Wet, dirty compressed air drops into the top of a round filter bowl, and this fixed ring has to make it spin so that water and coarse dirt are thrown to the wall. Below the body's flat face, a 14 mm stub stands down 2 mm on the axis, the filter cartridge (19 mm outside, 15 mm bore) starts at 6 mm and presses the ring up against the face, and the bowl's bore is 26.8 mm across; the air comes down outside a 17 mm circle, and none may slip unfiltered into the middle. It passes 1,200 Nl/min at 10 bar, sees up to 15 bar, condensate and mineral oil at 0 to 45 °C, and is needed 50,000 times a year.

Ten vanes lean at 45° round a 19 mm hub. Between them they leave about 135 mm² square to the flow, so 1,200 Nl/min at 10 bar (109 l/min) leaves at about 13 m/s.

The ring is injection moulded in acetal, which hardly swells in water, so the 6 mm height between body and cartridge stays true. Each vane spans 4.8 mm of the 6.0 mm pitch at the hub. As neighbours don't overlap, two mould halves draw without slides.

The upper half of the hub tapers from 19 to 17 mm and leads the air outwards from the opening's inner edge. Its flat top is the seal against unfiltered air, 1.3 mm wide, and its flat underside covers the cartridge's end. The 14.4 mm bore centres on the stub with 0.2 mm of play per side. Vane tips clear the bowl by 0.3 mm; a flat at the gate stands 0.7 mm clear, so its vestige can't rub.

The model, in FreeCAD:

```python
"""Vane ring, upright: z = 0 is its underside on the cartridge, and its top at z = 6 meets the body's flat face."""

from math import radians, tan

import FreeCAD as App
import Part
from FreeCAD import Vector

DRAFT = 0.6
PLAY = 0.2  # between mouldings
VALVE_TOWER_R = 8.5
BAFFLE_THREAD = 14
VANES, VANE_RING_H, VANE_H, VANE_W, VANE_R, VANE_GATE_X = 10, 6, 3, 1.8, 13.1, 12.7
CARTRIDGE_D = 19
Z = Vector(0, 0, 1)


def lean(height, angle=DRAFT):
    """What the draft takes off a wall of this height."""
    return abs(height) * tan(radians(angle))


def face(points):
    """A flat face with these corners."""
    return Part.Face(Part.makePolygon(points + points[:1]))


def revolved(profile):
    """Revolves (radius, height) points about the z axis."""
    return face([Vector(r, 0, z) for r, z in profile]).revolve(Vector(), Z, 360)


def gate_flat(shape, x):
    # keeps the gate's vestige clear of the bore round the piece
    return shape.cut(Part.makeBox(2, 2 * VANE_R, VANE_RING_H + 2, Vector(x, -VANE_R, -1)))


hub, bore = CARTRIDGE_D / 2, BAFFLE_THREAD / 2 + PLAY

section = [(-VANE_W / 2, 0), (VANE_W / 2, 0), (VANE_H + VANE_W / 2, VANE_H), (VANE_H - VANE_W / 2, VANE_H)]
vane = face([Vector(hub - 1.5, y, z) for y, z in section]).extrude(Vector(VANE_R - hub + 2, 0, 0))
# the cylinder's seam is turned away from the vane
vane = vane.common(Part.makeCylinder(VANE_R, VANE_H).rotated(Vector(), Z, 180))

vane_ring = revolved([(bore + lean(VANE_RING_H), 0), (hub, 0), (hub, VANE_H), (VALVE_TOWER_R, VANE_RING_H), (bore, VANE_RING_H)])
vane_ring = vane_ring.multiFuse([vane.rotated(Vector(), Z, i * 360 / VANES) for i in range(VANES)]).removeSplitter()
vane_ring = gate_flat(vane_ring, VANE_GATE_X)

result = vane_ring
Part.show(result)
```
